The front guard of a mower is a hoop of 22 mm tube. Each of its two ends needs a piece that is fixed to the tube and bolts to the outer face of an upright steel rail.

Datum: the centre of the tube's open end, x to the rear, z up. The tube runs forward from there, with its axis 16 mm outside the rail's face. The rail has M8 bolts at x 20, z −24 and at x 52, z −45.

If the machine drives against a post, its grip limits the push to its own weight of 2.65 kN, so count on 1.3 kN along each tube. Customers straighten or replace bent guards themselves. 400 a year.

Between the tube's side and the rail there are 16 − 11 = 5 mm, so a flat 5 mm plate fills the gap without a bend. It is S355, cut by laser.

The front part lies along the tube for 42 mm, which gives the weld its length. From there a sloping strip about 24 mm wide runs down over both bolts.

The push acts 13.5 mm outside the plate's middle. If the tab takes that moment alone, the strip between weld and first bolt sees 1,300 × 13.5 / 100 = 175 MPa. Bending in the plate's own plane and the direct push bring it to about 220, against a yield of 355. A harder blow bends the tab, and two bolts free that side of the guard for repair. The bolt holes are 9 mm, which gives the welded hoop some play.

CAD program (CadQuery, mm):

```python
"""Guard tab, drawn in the side view: x to the rear, y up (the brief's z). The centre of the tube's open end lies at (-428, 250)."""

import cadquery as cq

TAB_T = 5
CLEAR = {4: 4.5, 5: 5.5, 6: 6.6, 8: 9, 10: 10.5, 12: 13}
GUARD_BOLTS = [(-408, 226), (-376, 205)]

# corners (x, y, radius)
outline = [(-470, 238, 3), (-446, 238, 10), (-376, 189, 5), (-356, 207, 5), (-439, 262, 8), (-470, 262, 3)]
t = TAB_T

flat = cq.Workplane("XY").polyline([(x, y) for x, y, _ in outline]).close().extrude(t)
for x, y, radius in outline:
    flat = flat.edges("|Z").edges(cq.selectors.NearestToPointSelector((x, y, t / 2))).fillet(radius)

result = (
    flat.faces(">Z")
    .workplane(origin=(0, 0, t))
    .pushPoints(GUARD_BOLTS)
    .hole(CLEAR[8])
)
```
